This plate closes the motor end of a vane pump's chamber and carries the shaft there. Points are (x,y) in mm from the shaft line, y up; z runs from the rotor's side toward the motor.

- Iron stator, z 0: flat top at y 50, round bottom R51 about (0,-7); 8 mm dowels at (±43,15); 5 mm oil hole at (0,39).
- M8 bolts pass at (-15,40), (38,33), (±35,-42).
- Steel rotor: 0.04 end gap. The dowels also set its 0.04 gap to the bore; nobody adjusts it.
- Shaft: bush 25 x 15, then two seals 20 x 35 x 6. The coupling hub starts at z 39.
- Housing: 44 bore; suction 16 at (-36,31); ballast air at (36,-7), where check ball, spring and seat need 18.5 of depth.

Gas loads the bush with 1.5 bar x 66 x 90 mm / 2 = 446 N. Oil reaches 70 °C. Make 3,000 yearly.

Gaps of 0.04 mm must survive heat without adjustment. Cast iron grows like the stator and nearly like the steel rotor, so I sand cast the plate, stress relieve it and grind the rotor's side.

Spigot, joint, bush and seal seats and dowel holes are cut in one set-up, with the dowel holes within 0.02 mm of position, since their error goes straight into the gap at the bore.

The plate is 22 mm thick: 18.5 for the ballast valve and a 3.5 mm floor, which a 3 mm hole pierces. Bush, seals and circlip need more, so a spigot carries their bore on to z 33, 6 mm short of the hub. At 43.96 mm it also centres the pump in the housing, and 3.5 mm of wall remains at the circlip's groove.

Oil enters by a 3 mm hole, meets a drilling from the top and runs down to the bush. An M8 plug closes the drilling. The bush carries 446 / (20 x 15) = 1.5 N/mm².

The part in FreeCAD (millimetres):

```python
"""Front plate."""

import math
import FreeCAD as App
import Part
from FreeCAD import Vector

CAST_STOCK = 2
PORT_Y = 36
BORE = 80
ROTOR_D = 66
OFFSET, GAP = (BORE - ROTOR_D) / 2, 0.04
CARTRIDGE_R = 51
DECK = 50
FRONT_T = 22
SPIGOT_D, SPIGOT_L, SEAL_D, SEAL_L = 44, 11, 35, 6  # shaft seals 20 x 35 x 6
JOURNAL = 20
BUSH_D = 25
BUSH_L = 15
BUSH_SUNK = 0.5
SEAL_FLOOR = BUSH_L + 2 * BUSH_SUNK  # from a plate's inner face
CLIP_Z, CLIP_D, CLIP_T = SEAL_FLOOR + 2 * SEAL_L, 37, 1.5  # DIN 472 35 x 1.5
TIE_BOLTS = [(-15, 40), (38, 33), (-35, -42), (35, -42)]
DOWELS = [(-43, 15), (43, 15)]
DOWEL_D = 8
SUCTION = (-PORT_Y, 31)
SUCTION_D = 16
BALLAST_PORT = (PORT_Y, -OFFSET)
CHECK_POCKET = 14
CHECK_SEAT_D = 8
CHECK_SEAT_DEPTH = 4.5
OIL_MAIN, OIL_Z = (0, 37.5), 10  # where oil enters from the stator, and how far from the rotor's side the drilling to the bush lies
SEAT_D = 3
VALVE_PLUG_L = 9
THREADS = {8: (1.25, 6.8)}  # pitch, core
DRILL_POINT, LEAD_IN = 140, 30
CENTRE = (0, 0)
FRONT_FEED = (0, DECK, OIL_Z)
TOP = FRONT_T + SPIGOT_L
UP, DOWN, INWARD = Vector(0, 0, 1), Vector(0, 0, -1), Vector(0, -1, 0)


def tan(degrees):
    return math.tan(math.radians(degrees))


def polar(centre, radius, angle):
    a = math.radians(angle)
    return centre + Vector(radius * math.cos(a), radius * math.sin(a), 0)


def arc(centre, radius, start, end):
    return Part.Arc(*[polar(centre, radius, a) for a in (start, (start + end) / 2, end)]).toShape()


def outline(z):
    """The outline that the stator and its plates share, drafted both ways from the middle."""
    inset = abs(z - FRONT_T / 2) * tan(1.2)
    lug_r, fillet_r = 10, 4
    middle = Vector(0, -OFFSET, z)
    x = CARTRIDGE_R - fillet_r
    y = DECK + CAST_STOCK + 1 - fillet_r
    side_x, top_y = CARTRIDGE_R - inset, y + fillet_r - inset
    edges = [
        Part.LineSegment(Vector(side_x, -OFFSET, z), Vector(side_x, y, z)).toShape(),
        arc(Vector(x, y, z), fillet_r - inset, 0, 90),
        Part.LineSegment(Vector(x, top_y, z), Vector(-x, top_y, z)).toShape(),
        arc(Vector(-x, y, z), fillet_r - inset, 90, 180),
        Part.LineSegment(Vector(-side_x, y, z), Vector(-side_x, -OFFSET, z)).toShape(),
    ]
    reached = 180
    for bolt in TIE_BOLTS[2:]:
        lug = Vector(*bolt, z)
        distance = (lug - middle).Length
        way = math.degrees(math.atan2(lug.y - middle.y, lug.x - middle.x)) % 360
        # the fillets' centres, as seen from the middle and from the lug
        a, b = CARTRIDGE_R + fillet_r, lug_r + fillet_r
        swing = math.degrees(math.acos((a**2 + distance**2 - b**2) / (2 * a * distance)))
        spread = 180 - math.degrees(math.acos((b**2 + distance**2 - a**2) / (2 * b * distance)))
        edges += [
            arc(middle, CARTRIDGE_R - inset, reached, way - swing),
            arc(polar(middle, a, way - swing), fillet_r + inset, way - swing - 180, way - spread - 180),
            arc(lug, lug_r - inset, way - spread, way + spread),
            arc(polar(middle, a, way + swing), fillet_r + inset, way + spread - 180, way + swing - 180),
        ]
        reached = way + swing
    edges.append(arc(middle, CARTRIDGE_R - inset, reached, 360))
    return Part.Wire(edges)


def bored(d, depth, at):
    """A flat hole from the spigot's end."""
    return Part.makeCylinder(d / 2, depth, Vector(*at, TOP), DOWN)


def drilled(d, depth, mouth, way):
    """A hole with a drill point."""
    point = Part.makeCone(d / 2, 0, d / 2 / tan(DRILL_POINT / 2), mouth + way * depth, way)
    return Part.makeCylinder(d / 2, depth, mouth, way).fuse(point)


plate = Part.makeLoft([outline(0), outline(FRONT_T / 2), outline(FRONT_T)], True, True)
plate = plate.cut(Part.makeBox(600, 50, 600, Vector(-300, DECK, -300)))
spigot = Part.makeCylinder((SPIGOT_D - GAP) / 2, SPIGOT_L, Vector(0, 0, FRONT_T))
plate = plate.fuse(spigot).removeSplitter()

# shaft bore
holes = [
    bored(BUSH_D, TOP + 1, CENTRE),
    bored(SEAL_D, TOP - SEAL_FLOOR, CENTRE),
    Part.makeCone(SEAL_D / 2, SEAL_D / 2 + tan(LEAD_IN), 1, Vector(0, 0, TOP - 1)),
    Part.makeCylinder(CLIP_D / 2, CLIP_T + 0.1, Vector(0, 0, CLIP_Z)),
]

# dowels, tie bolts and suction
holes += [bored(DOWEL_D, TOP + 0.3, at) for at in DOWELS]
holes += [bored(9, TOP + 0.5, at) for at in TIE_BOLTS]
holes.append(bored(SUCTION_D, TOP + 0.5, SUCTION))

# ballast port with its check valve
check_depth = SPIGOT_L + CHECK_SEAT_DEPTH
holes += [
    drilled(CHECK_SEAT_D - 0.2, check_depth + 1, Vector(*BALLAST_PORT, TOP), DOWN),
    bored(CHECK_SEAT_D, check_depth, BALLAST_PORT),
    bored(6.5, check_depth + CHECK_POCKET, BALLAST_PORT),
    Part.makeCylinder(SEAT_D / 2, OIL_Z, Vector(*BALLAST_PORT, 0), UP),
]

# oil feed
pitch, core = THREADS[8]
feed = Vector(*FRONT_FEED)
tap_depth = VALVE_PLUG_L + 1.5
holes += [
    drilled(core, tap_depth + 3 * pitch, feed, INWARD),
    Part.makeCylinder(8 / 2, tap_depth, feed, INWARD),
    Part.makeCylinder(4 / 2, DECK - JOURNAL / 2, feed, INWARD),
    Part.makeCylinder(SEAT_D / 2, OIL_Z, Vector(*OIL_MAIN, 0), UP),
]

for hole in holes:
    plate = plate.cut(hole)

result = plate
Part.show(result)
```
